The underside of a treatment chair's seat needs a wipeable cover that hides the steel frame and screens the tilt mechanism at the sides to at least 125 mm below the cushion board. Heights are from the board's underside. Two frame rails, 20 mm deep, have outer faces 275 mm from the middle; the cushion above is 600 mm wide. Four M6 cushion screws come up through the rails, 262 mm each side, in two rows 360 mm apart, and should hold the cover too. The rails are box tubes, with a steel tube welded through at each screw to take the clamping.

The lifting arms, 147 mm each side, swing in from below and behind and need the middle free to 300 mm ahead of the rear screws. Hinge plates stand 222 to 242 mm each side at both ends. The leg actuator's fork, 25 mm each side, moves through the front. Its pin goes in and out from one side, and reaches 79 mm from the middle there. A 4 mm wire loop leaves one rail, centred 3.2 mm down. Volume is 1,000 a year, without injection moulds.

At 1,000 a year without injection moulds, I vacuum-form the tray in ABS with a 3 mm wall. Forming asks for draft and round corners: the rim band leans by at least 4.5°, and the steps below it lean more.

Forming gives no bosses, so each screw gets a pocket whose floor lies against the rail's underside, 20 mm down. The cushion screw then clamps the tray on solid metal. The pockets run out through the side wall, since the screws lie too close to it for a closed pocket.

The tray steps inward as it goes down, from a band round the rails to a skirt 139 to 165 mm deep beside the mechanism. The middle is routed out 306 mm wide, 6 mm clear of the arms at each side, and stays open to the rear, so no edge closes on them. Smaller openings clear the hinges and the leg actuator. The rim is trimmed 5.5 mm below the board, just under the wire loop, whose lower side is at 5.2 mm.

The part in FreeCAD (millimetres):

```python
"""Seat tray."""

import math

import FreeCAD as App
import Part
from FreeCAD import Vector

RAIL_TUBE = (40, 20, 2)
WALL = 3
M6_CLEAR = 6.6
NOTCH_R = 10  # corners of routed openings
SLOT_HALF = 153
SEAT_SCREWS = [(x, s * 262) for s in (-1, 1) for x in (18, 378)]
TRAY_RIM, TRAY_PANEL = -5.5, (153, -54, 138, 26)  # the sunk panel in each flank: x, z, long, high
OPENINGS = [
    (398, 470, -32, 84, -84, 10), (355, 425, -32, 32, -116, 10),  # leg actuator and its pin
    *[(x0, x1, *sorted((s * 221, s * 245)), -43, 10) for s in (-1, 1) for x0, x1 in ((-95, -45), (412, 470))],  # hinge brackets
    *[(x0, x1, -SLOT_HALF, SLOT_HALF, z, 10) for x0, x1, z in ((-95, -40, -50), (-75, 10, -95), (-25, 30, -135), (-5, 322, -170))]]  # lifting arms: open to the rear, so that no edge closes on them


def polygon_face(points):
    return Part.Face(Part.makePolygon(points + points[:1]))


def widths(halves, low, high, inset):
    """A trapezoid across the chair, through two (half width, z) pairs."""
    (a, za), (b, zb) = halves
    lean = (b - a) / (zb - za)
    half = lambda z: a + lean * (z - za) - inset * math.hypot(1, lean)
    return [(-half(low), low), (half(low), low), (half(high), high), (-half(high), high)]


def tub(side, halves, corner, edge, inset=0):
    """A drafted block. side: rim, floor, floor, rim as (x, z); halves: half widths at rim and floor."""
    heights = [z for _, z in side]
    profile = polygon_face([Vector(x, -400, z) for x, z in side])
    if inset:
        profile = profile.makeOffset2D(-inset, join=2)
    trapezoid = widths(list(zip(halves, heights)), min(heights) - 5, max(heights) + 5, inset)
    across = polygon_face([Vector(-1000, y, z) for y, z in trapezoid]).extrude(Vector(2000, 0, 0))
    block = profile.extrude(Vector(0, 800, 0)).common(across)

    def height(face):
        return face.CenterOfMass.z

    ends = min(block.Faces, key=height).Edges + max(block.Faces, key=height).Edges
    corners = [e for e in block.Edges if not any(e.isSame(end) for end in ends)]
    block = block.makeFillet(corner - inset, corners)
    pick = max if heights[1] > heights[0] else min
    floor = pick(block.Faces, key=height)
    return block.makeFillet(edge - inset, floor.Edges)


def pocketed(body, recesses, inset, mouth=6):
    """The body less its recesses, with rounded mouths."""
    skin = body.Shells[0]
    recess_skins = [recess.Shells[0] for recess in recesses]

    def at_mouth(e):
        middle = Part.Vertex(e.valueAt((e.FirstParameter + e.LastParameter) / 2))
        return skin.distToShape(middle)[0] < 0.01 and any(s.distToShape(middle)[0] < 0.01 for s in recess_skins)

    part = body
    for recess in recesses:
        part = part.cut(recess)
    return part.makeFillet(mouth - inset, [e for e in part.Edges if at_mouth(e)])


def pockets(screws, floor, inset, out=90):
    """Formed recesses whose floors lie against the frame; with "out" they run out through the side wall."""
    recess = tub([(-23, -110), (-15, -WALL), (15 + out, -WALL), (23 + out, -110)], (24, 16), 14, 3, -inset)
    return [
        recess.rotated(Vector(0, 0, 0), Vector(0, 0, 1), math.copysign(90, y)).translated(Vector(x, y, floor))
        for x, y in screws
    ]


def tray_body(inset):
    """The rim band, the step with its pockets and panels, and the skirt round the tilt mechanism."""
    step = tub([(-75, -14), (-46, -91), (420, -75), (446, -14)], (285, 232), 30, 10, inset)
    x, z, long, high = TRAY_PANEL
    lean = math.atan2(285 - 232, 91 - 14)
    panel = tub([(-long / 2 - 8, 3), (-long / 2, -1), (long / 2, -1), (long / 2 + 8, 3)], (high / 2 + 8, high / 2), 8, 2, -inset)
    panels = [
        panel.rotated(Vector(0, 0, 0), Vector(1, 0, 0), -s * (90 + math.degrees(lean)))
        .translated(Vector(x, s * (285 + (z + 14) * math.tan(lean)), z))
        for s in (-1, 1)
    ]
    band = -RAIL_TUBE[1] - WALL
    return (
        tub([(-81, 15), (-77, band), (450, band), (454, 15)], (290, 287), 35, 7, inset)
        .fuse(pocketed(step, pockets(SEAT_SCREWS, -RAIL_TUBE[1], inset) + panels, inset))
        .fuse(tub([(-24, -52), (9, -139), (338, -165), (424, -52)], (215, 195), 30, 14, inset))
    )


# A formed skin: trimmed at the rim, routed and drilled
tray = tray_body(0).cut(tray_body(WALL))
tray = tray.cut(Part.makeBox(1200, 1200, 100, Vector(-600, -600, TRAY_RIM)))

for x0, x1, y0, y1, z0, z1 in OPENINGS:
    opening = Part.makeBox(x1 - x0, y1 - y0, z1 - z0, Vector(x0, y0, z0))
    upright = [e for e in opening.Edges if e.BoundBox.ZLength > 1]
    tray = tray.cut(opening.makeFillet(NOTCH_R, upright))

for x, y in SEAT_SCREWS:
    tray = tray.cut(Part.makeCylinder(M6_CLEAR / 2, 24, Vector(x, y, -RAIL_TUBE[1] - 12)))

result = tray.removeSplitter()
Part.show(result)
```
